Requirements for the soft face of a robot arm's end stop. A steel blade on the turning arm strikes a fixed steel post; this part lies between them and softens the contact.

- Datum: the arm's turning axis; the post's centreline lies on a radius.
- Post: its top 13 mm is 7 mm thick, from radius 69 to 85 mm.
- Striker: 7 mm thick, radius 67 to 88.5 mm, its middle plane on a radius. It must touch when that plane is 9° from the post's centreline, from either side, and cover the part's full height.
- Energy: up to 13 J from the arm alone. The post survives without help from this part.
- Must stay on the post through repeated contact in a dry, dusty hall.
- Room: radius 66 to 89 mm, beyond which a block on the turning arm sweeps past; no higher than 2 mm over the post.
- 200 a year.

Because the striker swings about the axis, it arrives tilted 9° to the post. A block with parallel sides would be hit on one edge. The flanks therefore each lean 9°, so the striker lands flat on either.

That makes a wedge, about 14 mm wide at radius 67 and 20 mm at radius 87. Over the post there is 3.9 mm of material on each flank at the inner end and 6.4 mm at the outer. The end walls, which are not struck, are 2 mm.

TPU is tough enough for repeated blows and can be injection moulded in one simple cavity. The outside has half a degree of draft over its 13 mm height. The hole is a plain 7 x 16 mm, the size of the post, so the part is pushed on from above and bonded.

The model, in build123d:

```python
"""Waist buffer. It is pushed over the post's blade and bonded to it"""

import math
from build123d import *

DRAFT = 1
STOP_ANGLE = 171
STOP_BLADE = 7
STOP_Z = (87, 100)
STOP_POST_X = (69, 85)
BUFFER_WALL = 2
SIDES = {"+x": (1, 0, 0), "-x": (-1, 0, 0), "+y": (0, 1, 0), "-y": (0, -1, 0), "+z": (0, 0, 1), "-z": (0, 0, -1)}
CUT = Mode.SUBTRACT


def point(side, level, spot=(0, 0)):
    u, v = spot
    return {"x": (level, u, v), "y": (u, level, v), "z": (u, v, level)}[side[-1]]


def plane(axis, level):
    return {"x": Plane.YZ.offset(level), "y": Plane.XZ.offset(-level), "z": Plane.XY.offset(level)}[axis]


def outline(corners, inset=0):
    """A polygon of (u, v, corner radius), its sides moved inward by inset."""
    spots = [Vector(u, v) for u, v, _ in corners]
    hand = math.copysign(1, sum(a.cross(b).Z for a, b in zip(spots, spots[1:] + spots[:1])))
    bends = []
    for before, here, after, (*_, r) in zip(spots[-1:] + spots, spots, spots[1:] + spots[:1], corners):
        a, b = (here - before).normalized(), (after - here).normalized()
        turn = math.atan2(a.cross(b).Z, a.dot(b))
        inner = (b - a).normalized()
        move = inset * math.copysign(1, turn * hand)
        here, r = here + inner * move / math.cos(turn / 2), r and max(r - move, 0.5)
        reach = r * math.tan(abs(turn) / 2)
        bends.append((here - a * reach, here + inner * (r / math.cos(turn / 2) - r), here + b * reach))
    edges = []
    for (start, middle, end), (following, *_) in zip(bends, bends[1:] + bends[:1]):
        if (end - start).length > 1e-6:
            edges.append(Edge.make_three_point_arc(start, middle, end))
        if (following - end).length > 1e-6:
            edges.append(Edge.make_line(end, following))
    face = Face(Wire(edges))
    return face if face.normal_at().Z > 0 else -face


def oblong(u0, u1, v0, v1, r=0):
    return outline([(u0, v0, r), (u1, v0, r), (u1, v1, r), (u0, v1, r)])


def slab(sketch, axis, start, end, taper=0, mode=Mode.ADD):
    """Extrudes a sketch along an axis from one level to another; with taper it narrows on the way."""
    way = Vector(SIDES["+" + axis]) * math.copysign(1, end - start)
    solids = extrude((plane(axis, start) * sketch).faces(), abs(end - start), dir=way, mode=Mode.PRIVATE).solids()
    if taper:
        neutral = Plane(point(axis, start), z_dir=way)
        solids = [s.draft([f for f in s.faces() if abs(f.normal_at().dot(way)) < 0.5], neutral, taper) for s in solids]
    add(solids, mode=mode)


def buffer_outline():
    """A wedge, on whose flanks the striker lands flat."""
    angle = math.radians(180 - STOP_ANGLE)
    side = [(x, x * math.tan(angle) - STOP_BLADE / 2 / math.cos(angle), 1.5) for x in (STOP_POST_X[0] - BUFFER_WALL, STOP_POST_X[1] + BUFFER_WALL)]
    return outline([(x, -y, r) for x, y, r in side] + side[::-1])


def buffer_hole():
    return oblong(*STOP_POST_X, -STOP_BLADE / 2, STOP_BLADE / 2)


with BuildPart() as buffer:
    slab(buffer_outline(), "z", *STOP_Z, DRAFT / 2)
    slab(buffer_hole(), "z", *STOP_Z, mode=CUT)

result = buffer.part
```
